Inside two joints of a robot arm, a bundle of up to fourteen thin cables and air tubes is strapped to the side of a servo motor, so that the moving loop beyond can't pull on the plugs. A part is needed between bundle and motor.

- The motor's flank is a flat 40 mm wide, 30 mm from the motor's axis. Beside it the corners are cut back by 10 mm.
- The lines lie along the motor in two rows, up to 40 mm wide.
- A nylon tie, 4.8 mm wide, goes round motor, part and bundle. It can pull with 220 N.
- The lines must not rub on the motor or bend over a sharp edge where they leave.
- The part must not slip sideways.
- Space outside the flank is short, as motor, bundle and tie lie in a bore of 89 mm about the motor's axis: use 2.2 mm at most under the cables.
- 300 a year.

A cable tie already supplies the clamping, so the part only has to spread it and stay put. I make it a shallow channel that sits on the motor's flat.

It is 46 mm wide, with a 3 mm lip down each side into the cut-back corners. The channel is 40.4 mm wide inside, so it drops over the 40 mm flat with 0.2 mm a side and can't slide off sideways. The wall under the cables is 1.6 mm, 0.6 mm less than is allowed.

The length is 40 mm: 14 mm on one side of the tie and 26 mm on the other, so the lines are carried well past the strap. All edges of the outer face have a 1.2 mm radius, where cables and tie bend over them.

PA12 powder printing makes it in one piece without tooling. Nylon is tough enough for the tie's pull and kind to cable sheaths.

CAD program (OpenSCAD, mm):

```openscad
// Cable saddle.

$fn = 96;

head = 8.5;  // ISO 4762: head of an M5
side = 60;
pcd = 70;

saddle_z = [-14, 26];  // its ends are from the tie
saddle_wall = 1.6;
saddle_lip = 3;
saddle_edge = 1.2;

// Distance from the axis, and half width, of a motor's flanks.
top = side / 2;
half = pcd / 2 / sqrt(2) - head / 2 - 0.5;

eps = 0.01;

// A rectangle with its two upper corners rounded.
module rounded_top(x0, x1, y0, y1, r) {
    hull() {
        translate([x0, y0]) square([x1 - x0, y1 - y0 - r]);
        for (x = [x0 + r, x1 - r])
            translate([x, y1 - r]) circle(r);
    }
}

// A block with all four edges of its outer face rounded, mitred at the corners.
module saddle_block() {
    width = half + saddle_lip;
    y0 = top - saddle_lip;
    y1 = top + saddle_wall;
    intersection() {
        translate([0, 0, saddle_z[0] - eps])
            linear_extrude(saddle_z[1] - saddle_z[0] + 2 * eps)
                rounded_top(-width, width, y0, y1, saddle_edge);
        rotate([0, -90, 0])
            linear_extrude(2 * (width + eps), center = true)
                rounded_top(saddle_z[0], saddle_z[1], y0, y1, saddle_edge);
    }
}

module saddle() {
    difference() {
        saddle_block();
        translate([-half - 0.2, 0, saddle_z[0] - eps])
            cube([2 * (half + 0.2), top, saddle_z[1] - saddle_z[0] + 2 * eps]);
    }
}

saddle();
```
